Inside a human-shaped serving robot, one upright carries both arms and the electronics.

Heights are from its lower end:
- Below, it is welded onto a 30 mm square tube that lies fore and aft.
- Above, at 760.5 mm, it is welded under a steel block 30 mm deep that takes both arms.
- A speaker bracket is screwed to its front with two M5 screws at 433.5 and 455.5 mm.
- A board panel is screwed to its rear with two M5 screws at 153.5 and 455.5 mm.
- These screws are driven from outside, after coating, with no access to the far side.
- Laden arms bend it forward with 50 N m along its whole length. The trays, 330 mm ahead, should sink by no more than about 3 mm from its bending.

600 a year.

Bending is the same from end to end, so a plain tube of constant section suits it. I saw 30 × 30 × 2 mm mild steel tube to 760.5 mm. It matches the tube below and the block above, and its flat faces seat the heads of the nuts that hold bracket and panel.

The M5 screws need threads in a 2 mm wall that can be reached from one side only, so I use blind rivet nuts in 7 mm holes, two in front and two behind. Bracket and panel lie on their flat heads, 1 mm off the tube.

The weakest section is at 455.5 mm, where front and rear holes face each other. About 1,500 mm³ is left there: 50,000 / 1,500 = 33 MPa.

Stiffness matters more. The top turns by 50,000 × 760 / (210,000 × 28,000) = 0.006 rad, which lowers the trays by about 2 mm. The tube is coated after welding.

The model, in OpenSCAD:

```openscad
// Mast.

$fn = 96;
eps = 0.01;

SHOULDER_Z = 1201;
ARM_TUBE = 20;
HOOP = 25;
HOOP_Z = 370;
MAST = 30;
MAST_WALL = 2;
BLOCK_T = 18;
PANEL_BOLTS = [566, 868];
RIVET_NUT_D = 7;
SPEAKER_BOLTS = [846, 868];

SPINE_Z = HOOP_Z + HOOP / 2;
BLOCK_Z = SHOULDER_Z - ARM_TUBE / 2 - BLOCK_T;
MAST_L = BLOCK_Z - SPINE_Z - MAST;
RIVET_NUTS = [for (z = SPEAKER_BOLTS) [1, z], for (z = PANEL_BOLTS) [-1, z]];  // in the mast's front (1) and rear (-1)

module rounded_square(size, r) {
    offset(r = r)
        square(size - 2 * r, center = true);
}

module box_section(size, wall) {
    difference() {
        rounded_square(size, 1.5 * wall);
        rounded_square(size - 2 * wall, 0.5 * wall);
    }
}

module mast_holes() {
    for (nut = RIVET_NUTS)
        translate([nut[0] * MAST / 2, 0, nut[1] - SPINE_Z - MAST])
            rotate([0, nut[0] * 90, 0])
                translate([0, 0, -2 * MAST_WALL])
                    cylinder(d = RIVET_NUT_D, h = 2 * MAST_WALL + eps);
}

module mast() {
    difference() {
        linear_extrude(height = MAST_L)
            box_section(MAST, MAST_WALL);
        mast_holes();
    }
}

mast();
```
